Each toy quadcopter looks for hands with four infrared diodes at its rim, and each diode needs a holder that aims it outward and keeps its light from spilling sideways. The diode is 3.0 mm across and 5.3 mm long with a domed nose.

The holder snaps up from below between two cheeks of the frame, 5.3 mm apart. Measure from the diode's axis and from a pair of 1.6 mm notches in the cheeks, open downward. A flat roof lies 2.6 mm above the axis. Square barbs stand 0.5 mm out of each cheek with their ledges 1.2 mm below the axis. A fixed stop stands 2.5 mm behind the notches, and there is 5 mm of room in front of them. Falls from 850 mm must not shake it loose. That makes 2,000,000 a year.

Dark grey ABS blocks the stray light and is stiff enough to snap past the barbs. The body is a tube 5.2 mm across and 6.3 mm long. A round tube would ride off a square barb, so each side carries a flat band, 5.24 mm over both, whose lower edge sits 0.1 mm above the ledge. The overlap is 0.47 mm a side with the cheeks at rest. With the flanks left round, they couldn't come to rest: a barb's corner lies √(2.15² + 1.2²) = 2.46 mm from the axis, inside the tube's 2.6 mm radius, so the flank below each band would hold its cheek up to 0.14 mm open and leave only 0.33 mm of overlap. The flanks are therefore cut back to 4.2 mm across, which clears the barbs by 0.05 mm a side. They are cut above the bands as well as below, so the tube fits either way up. The cut runs the tube's whole length: the bands end 1 mm behind the nose, and a nose left round there would be an undercut in the mould. Beside the eye it leaves a wall of 0.73 mm.

Two 1.4 mm lugs enter the notches and fix the tube along its axis. They also give the mould a natural parting plane.

The diode presses in from behind, 3.0 mm in a 2.95 mm bore, until its dome meets the edge of a 2.6 mm eye. Its nose then lies 1.0 mm inside the tube, which trims the beam. Its base is flush with the tube's back, 0.2 mm from the frame's stop, so it can't work its way out.

The part in FreeCAD (millimetres):

```python
"""Sensor tube. Looks along +z; its lugs lie at z = 0, and up in the toy is -x.

BARB_Z and SENSOR_Z are heights in the whole toy, TUBE_SPAN and LUG_R distances from its middle.
"""

import FreeCAD as App
import Part
from FreeCAD import Vector
from math import radians, tan

DRAFT, SEAT_DRAFT = 1, 0.6  # degrees; the less on the two flats
LEAD_IN = 0.3
PRESS = 0.05  # a moulded seat is so much under the bought part that it grips
BARB_Z = 13.2
BARB_PLAY = 0.1
DIODE_D = 3
SENSOR_Z = 14.4
TUBE_D, TUBE_SPAN, TUBE_EYE_D, TUBE_RECESS = 5.2, (43.2, 49.5), 2.6, 1.0
LUG_D, LUG_R, LUG_OUT = 1.4, 45.5, 3.5
FLAT_BACK = 1  # the tube's two flats end so far behind its nose
FLANK_W = 4.2  # across the tube above and below the flats, to pass between the barbs, 4.3 apart


def lean(height, draft=DRAFT):
    return height * tan(radians(draft))


def turned(section):
    """A solid of revolution about z, from the corners (r, z) of its section."""
    points = [Vector(r, 0, z) for r, z in section]
    face = Part.Face(Part.makePolygon(points + points[:1]))
    return face.revolve(Vector(0, 0, 0), Vector(0, 0, 1), 360)


def post(d, z0, z1, draft=DRAFT):
    """A round post from its root at z0 to its tip at z1, where it is d across."""
    return turned([(0, z0), (d / 2 + lean(abs(z1 - z0), draft), z0), (d / 2, z1), (0, z1)])


def bore(d, mouth, end, lead_in=LEAD_IN, draft=0):
    """A hole with a lead-in at its mouth."""
    inward = lead_in if end > mouth else -lead_in
    return turned([(0, mouth), (d / 2 + lead_in / 2, mouth), (d / 2, mouth + inward), (d / 2 - lean(abs(end - mouth) - lead_in, draft), end), (0, end)])


def rib(x0, x1, w, z0, z1, draft=DRAFT):
    """A rib along x from its root at z0, where it is w wide, to z1; drafted all round."""
    height = abs(z1 - z0)
    inset = lean(height, draft)
    # a wedge narrows along y, so it is stood up along z
    solid = Part.makeWedge(x0, 0, -w / 2, -w / 2 + inset, x0 + inset,
                           x1, height, w / 2, w / 2 - inset, x1 - inset)
    solid.rotate(Vector(0, 0, 0), Vector(1, 0, 0), 90 if z1 > z0 else -90)
    solid.translate(Vector(0, 0, z0))
    return solid


back, front = TUBE_SPAN[0] - LUG_R, TUBE_SPAN[1] - LUG_R
flat = SENSOR_Z - BARB_Z - BARB_PLAY

tube = turned([(0, back), (TUBE_D / 2 - lean(-back), back), (TUBE_D / 2, 0), (TUBE_D / 2 - lean(front), front - 0.2), (TUBE_D / 2 - lean(front) - 0.2, front), (0, front)])
tube = tube.common(rib(-TUBE_D, TUBE_D, FLANK_W, 0, TUBE_D).fuse(rib(-TUBE_D, TUBE_D, FLANK_W, 0, -TUBE_D)))
for end in (back, front - FLAT_BACK):
    tube = tube.fuse(rib(-flat, flat, TUBE_D + 0.04, 0, end, SEAT_DRAFT))
tube = tube.fuse(Part.makeCylinder(LUG_D / 2, 2 * LUG_OUT, Vector(0, -LUG_OUT, 0), Vector(0, 1, 0))).removeSplitter()
tube = tube.cut(bore(DIODE_D - PRESS, back, front - TUBE_RECESS - 0.7))  # grips a T-1 diode
tube = tube.cut(post(TUBE_EYE_D, 0, front, 0))

result = tube.removeSplitter()
Part.show(result)
```
